Behind a rotating cooking drum, whose bottom reaches about 250 °C, a bulkhead carries the bearings. This part screens it, and holds a 12 mm insulation board against it. From the drum's axis, four M4 posts stand at 84 mm left and right, 30 mm below and 12 mm above. A hub 100 mm across turns in the same plane; grease and water must drain from under it. The bulkhead's lower edge is 52 mm below the axis. A cable duct begins 159 mm to the left. From 34 mm above the axis upward, everything passes through a window 248 mm wide. The drum's bottom is 8 mm in front. The maker needs 500 a year.

The shield only has to stop radiation and keep the board in place, so 1 mm sheet will do, flat and laser-cut.

Heat growth picks the grade. If the shield runs 200 °C hotter than the bulkhead, the 168 mm between its posts grows 0.35 mm in 430 stainless and 0.58 mm in 304. The 4.5 mm holes round M4 screws give 0.5 mm in all, so 430 stays flat where 304 would buckle.

The lower part is 310 mm wide, 4 mm short of the duct. Above a shoulder at 22 mm it narrows to 240 mm and clears the window by 4 mm a side. It reaches from 48 mm below the axis to 84 mm above.

A 106 mm slot leaves 3 mm round the hub and is open at the bottom, so nothing collects there. Outer corners are rounded to 5 mm for the hands that clean round it. The two at the slot's mouth, 53 mm either side of the axis, are rounded to 5 mm as well: left sharp, they could cut those hands.

The part in build123d (millimetres):

```python
"""Heat shield."""

from build123d import *

CLEAR = {3: 3.4, 4: 4.5, 5: 5.5, 6: 6.6, 8: 9}
HUB_D = 100
SHIELD_T = 1
SHIELD_HALF = 120
SHIELD_WINGS = (155, 22)
SHIELD_TOP = 84
SHIELD_FOOT = -48
SHIELD_POSTS = [(x, y) for x in (-84, 84) for y in (-30, 12)]
UP = (0, 0, 1)


def holes(places, d, depth=4):
    with Locations(*places):
        Hole(d / 2, depth)


def shield_outline():
    wing, shoulder = SHIELD_WINGS
    steps = [(wing, SHIELD_FOOT), (wing, shoulder), (SHIELD_HALF, shoulder), (SHIELD_HALF, SHIELD_TOP)]
    with BuildSketch() as plate:
        Polygon(*steps, *((-x, y) for x, y in steps[::-1]), align=None)
        # Open below the hub, so that grease and water run off
        with Locations((0, -HUB_D / 2)):
            SlotCenterToCenter(HUB_D, HUB_D + 6, rotation=90, mode=Mode.SUBTRACT)
        # Every corner, the slot's mouth too; the ends of its arc, level with the axis, are smooth already
        fillet(plate.vertices().filter_by(lambda v: abs(v.Y) > 1), 5)
    return plate.sketch


with BuildPart() as shield:
    extrude(shield_outline(), SHIELD_T, dir=UP)
    holes(SHIELD_POSTS, CLEAR[4])

result = shield.part
```
